Each of a drone's four folding arms is drawn shut by an over-centre lever, and a pair of these links joins the lever to an anchor across the joint. That makes 40,000 a year. Both pins are 6 mm; the anchor's stands 16 mm behind the joint face and the lever's 38 mm in front. The links run either side of a 7 mm thick eye and lever. At full thrust the pair carries 4.1 kN. When shut, the front end of each link must rest on a ledge 7 mm from the line between the pins, so that the lever can't roll inward. The ledge slopes, and at the joint face it comes within 6.4 mm of that line. Spray and mud reach the latch.

A flat link with two holes is a blanked part. One stroke of a compound die cuts outline and holes together, which keeps their 54 mm spacing alike across a pair, so that both share the load. I use 304 stainless, 2.5 mm thick, because paint would wear off at the pins.

Each link carries 2.05 kN. The eyes are 14 mm across with 6.1 mm holes, which leaves 7.9 × 2.5 = 19.8 mm² and 104 MPa, about half the yield strength. Their 7 mm radius also lets the front eye rest on the ledge.

A straight 14 mm strip would hit the ledge near the joint face, where only 6.4 mm is free. So the link narrows to 11 mm between the eyes and clears it by 0.9 mm. The waist still has 27.5 mm², more than the eyes. The link is symmetrical, so it fits either way round.

CAD program (FreeCAD, mm):

```python
"""Latch link."""

import FreeCAD as App
import Part
from FreeCAD import Vector
from math import asin, cos, sin, sqrt

LINK_LONG = 54
LINK_WIDE = 14
LINK_THICK = 2.5
LATCH_PIN_D = 6
LINK_WAIST = 11
WAIST_FILLET = 4


def posts(d, spots, start, end):
    """Round bosses or cored holes, d across at start."""
    return [Part.makeCylinder(d / 2, end - start, Vector(x, y, start)) for x, y in spots]


eyes = [(0, 0), (LINK_LONG, 0)]
eye_r = LINK_WIDE / 2
half_waist = LINK_WAIST / 2

# Centre of the fillet between an eye and the waist, measured from the eye
reach = eye_r + WAIST_FILLET
fillet_y = half_waist + WAIST_FILLET
fillet_x = sqrt(reach**2 - fillet_y**2)
lean = asin(fillet_x / reach)

# Where the fillet leaves the eye, and its middle
eye_x, eye_y = fillet_x * eye_r / reach, fillet_y * eye_r / reach
mid_x = fillet_x - WAIST_FILLET * sin(lean / 2)
mid_y = fillet_y - WAIST_FILLET * cos(lean / 2)


def left(x, y):
    return Vector(x, y, 0)


def right(x, y):
    return Vector(LINK_LONG - x, y, 0)


outline = Part.Wire([
    Part.Arc(left(eye_x, eye_y), left(-eye_r, 0), left(eye_x, -eye_y)).toShape(),
    Part.Arc(left(eye_x, -eye_y), left(mid_x, -mid_y), left(fillet_x, -half_waist)).toShape(),
    Part.LineSegment(left(fillet_x, -half_waist), right(fillet_x, -half_waist)).toShape(),
    Part.Arc(right(fillet_x, -half_waist), right(mid_x, -mid_y), right(eye_x, -eye_y)).toShape(),
    Part.Arc(right(eye_x, -eye_y), right(-eye_r, 0), right(eye_x, eye_y)).toShape(),
    Part.Arc(right(eye_x, eye_y), right(mid_x, mid_y), right(fillet_x, half_waist)).toShape(),
    Part.LineSegment(right(fillet_x, half_waist), left(fillet_x, half_waist)).toShape(),
    Part.Arc(left(fillet_x, half_waist), left(mid_x, mid_y), left(eye_x, eye_y)).toShape(),
])
link = Part.Face(outline).extrude(Vector(0, 0, LINK_THICK))
link = link.cut(posts(LATCH_PIN_D + 0.1, eyes, 0, LINK_THICK))

result = link
Part.show(result)
```
